Straps pull a quadcopter's battery down onto a metal plate, and we want something between the two that stops it from sliding and keeps it off the screw heads. The battery is a soft pack, 44 wide, 149 long, 650 g.

With the origin midway between the plate's four middle screws and y aft, the plate is at least 26.8 mm wide between the camera tabs and the cable slot. Four screw heads, 5.7 mm across and 1.65 high, stand on it at (±12, ±36). Camera tabs begin at y -80 and the edging of a cable slot at y 66.5; leave both uncovered. Down its middle the plate has three openings of 11.5 x 22 mm at y -27, 0 and 27, and two smaller ones before and behind them. It must stay on the plate when the battery is changed. 20,000 a year.

Rubber grips both the plate and the pack's wrap, so the straps only have to press. I take self-adhesive strip, which stays on the plate when the battery comes off.

The thickness is 3 mm. That is 1.35 mm more than the screw heads, so they stay off the soft pack even when the straps squeeze the rubber.

At 26 mm wide it stays inside the plate's edges. It runs from y -72 to 66, between the camera tabs and the cable slot's edging, and supports most of the pack's length.

Notches 6.5 mm wide, open to the sides, clear the four heads by 0.4 mm all round. The openings repeat those of the plate. Since the shape is flat and the cuts go straight through, one steel-rule die cuts it in a single stroke.

The model, in FreeCAD:

```python
"""Battery pad."""

import math
import FreeCAD as App
import Part
from FreeCAD import Vector

MID_POST = (12, 36)
TOP_WINDOWS = (11.5, 22, 3)
WINDOW_BAR = 5
WINDOW_R = 3
TOP_FRONT_WINDOW = [(0, -78.5, 1.5), (3.7, -74, 2), (3.7, -64, 2), (0, -59.5, 1.5)]
TOP_REAR_WINDOW = [(0, 44, 2), (5.5, 49, 2), (4.5, 58, 2), (0, 62, 1.5)]
PAD_T, PAD_SIZE, PAD_Y, PAD_NOTCH = 3, (26, 138), -3, 6.5  # notched round the four middle screws, and higher than their heads


def outline(corners):
    """A polygon whose corners (x, y, radius) are rounded."""
    points = [Vector(x, y, 0) for x, y, _ in corners]
    arcs = []
    for i, (_, _, radius) in enumerate(corners):
        point = points[i]
        back = (points[i - 1] - point).normalize()
        ahead = (points[(i + 1) % len(points)] - point).normalize()
        half = back.getAngle(ahead) / 2
        reach = radius / math.tan(half)
        middle = (back + ahead).normalize() * (radius / math.sin(half) - radius)
        arcs.append((point + back * reach, point + middle, point + ahead * reach))
    edges = []
    for i, arc in enumerate(arcs):
        edges.append(Part.Arc(*arc).toShape())
        edges.append(Part.LineSegment(arc[2], arcs[(i + 1) % len(arcs)][0]).toShape())
    return Part.Face(Part.Wire(edges))


def both_sides(corners):
    return corners + [(-x, y, r) for x, y, r in reversed(corners) if x]


def pair(x, y):
    return [(x, y), (-x, y)]


def four(x, y):
    return pair(x, -y) + pair(x, y)


def rounded_rectangle(width, length, radius, y):
    """A rectangle centred on (0, y)."""
    return outline(both_sides([(width / 2, y - length / 2, radius), (width / 2, y + length / 2, radius)]))


def middle_windows(width, length, count):
    """A row of windows along a plate's middle."""
    pitch = length + WINDOW_BAR
    return [rounded_rectangle(width, length, WINDOW_R, (i - (count - 1) / 2) * pitch) for i in range(count)]


def notch(x, y):
    """A round-ended notch about (x, y), open towards the pad's side."""
    r = PAD_NOTCH / 2
    side = math.copysign(1, x)
    start, end = Vector(x, y + r, 0), Vector(x, y - r, 0)
    outer = x + side * PAD_NOTCH
    arc = Part.Arc(start, Vector(x - side * r, y, 0), end).toShape()
    sides = Part.makePolygon([end, Vector(outer, y - r, 0), Vector(outer, y + r, 0), start])
    return Part.Face(Part.Wire([arc] + sides.Edges))


up = Vector(0, 0, PAD_T)
pad = rounded_rectangle(*PAD_SIZE, 4, PAD_Y).extrude(up)
openings = [notch(x, y) for x, y in four(*MID_POST)]
for window in (TOP_FRONT_WINDOW, TOP_REAR_WINDOW):
    openings.append(outline(both_sides(window)))
openings += middle_windows(*TOP_WINDOWS)
for opening in openings:
    pad = pad.cut(opening.extrude(up))

result = pad
Part.show(result)
```
